A transformer has its signal lamp on an inner circuit board, but the window for it is 10 mm higher up. Please bring the light there.

Measure forward from the board's front face and upward from the lamp. The lamp needs the first 1.5 mm. A cover wall lies between 14.6 and 16.4 mm, with an opening 4.2 mm wide and 2.2 mm high, centred 10 mm above the lamp. Behind a door, whose inside is at 25.6 mm, the light must arrive at a window 4 mm wide and 1.8 mm high at that same height. The door swings, so nothing may touch it. The part is put into the cover from behind and has to end up at the right depth without a gauge. Make it for 20,000 transformers a year, one in each.

Light has to climb 10 mm within the 13 mm between lamp and cover wall, so a straight rod will not do. I use a bar of clear polycarbonate, 4 × 2 mm, with two opposite bends of 78 degrees.

The bends have a mean radius of 6 mm, three times the bar's thickness. Sharper ones would let more light out through the outer side. Two such bends just fit into the climb.

The bar passes the cover's opening with 0.1 mm on each side and ends 0.3 mm behind the door. A stop 1.2 mm thick stands 1 mm proud of its upper face and meets the back of the cover's wall, which sets the depth; glue then holds it. The shape lies in one plane, so it is moulded flat in a simple two-part mould. The gate goes at the stop, away from the two end faces that pass the light.

The part in FreeCAD (millimetres):

```python
"""Light pipe. Leads the lamp's light round two wide bends up to its window, so that the board stays clear of the mains terminals.

Forward is -Y and up is +Z. The origin lies 80.6 mm behind the board's front face and 11 mm below the lamp.
"""

import math

import FreeCAD as App
import Part
from FreeCAD import Vector

WALL = 1.8
NOSE = 97
DOOR_FRONT = 108
LAMP_Z = 21
BOARD_BACK = 79
BOARD_T = 1.6
LED_Z = 11
PIPE_W = 4
PIPE_T = 2

start, seat, end = BOARD_BACK + BOARD_T + 1.5, NOSE - WALL, DOOR_FRONT - WALL - 0.3
radius = 3 * PIPE_T
low_y, high_y = -start - 5.2, 5.8 - seat  # corners of the centre line
angle = math.atan2(LAMP_Z - LED_Z, low_y - high_y)
setback = radius * math.tan(angle / 2)
low_centre = Vector(-PIPE_W / 2, low_y + setback, LED_Z + radius)
high_centre = Vector(-PIPE_W / 2, high_y - setback, LAMP_Z - radius)


def side(offset):
    """The edges of the pipe's side at that height above the centre line, from the lamp to the window."""
    def low(a):
        return low_centre - Vector(0, math.sin(a), math.cos(a)) * (radius - offset)

    def high(a):
        return high_centre + Vector(0, math.sin(a), math.cos(a)) * (radius + offset)

    first = Vector(-PIPE_W / 2, -start, LED_Z + offset)
    last = Vector(-PIPE_W / 2, -end, LAMP_Z + offset)
    return [
        Part.LineSegment(first, low(0)).toShape(),
        Part.Arc(low(0), low(angle / 2), low(angle)).toShape(),
        Part.LineSegment(low(angle), high(angle)).toShape(),
        Part.Arc(high(angle), high(angle / 2), high(0)).toShape(),
        Part.LineSegment(high(0), last).toShape(),
    ]


def upright(y, z):
    """The edge across the pipe's thickness at one of its ends."""
    return Part.LineSegment(
        Vector(-PIPE_W / 2, y, z + PIPE_T / 2), Vector(-PIPE_W / 2, y, z - PIPE_T / 2)
    ).toShape()


outline = Part.Wire(
    side(PIPE_T / 2) + [upright(-end, LAMP_Z)] + side(-PIPE_T / 2)[::-1] + [upright(-start, LED_Z)]
)
pipe = Part.Face(outline).extrude(Vector(PIPE_W, 0, 0))
stop = Part.makeBox(PIPE_W, 1.2, PIPE_T, Vector(-PIPE_W / 2, -seat, LAMP_Z))

result = pipe.fuse(stop).removeSplitter()
Part.show(result)
```
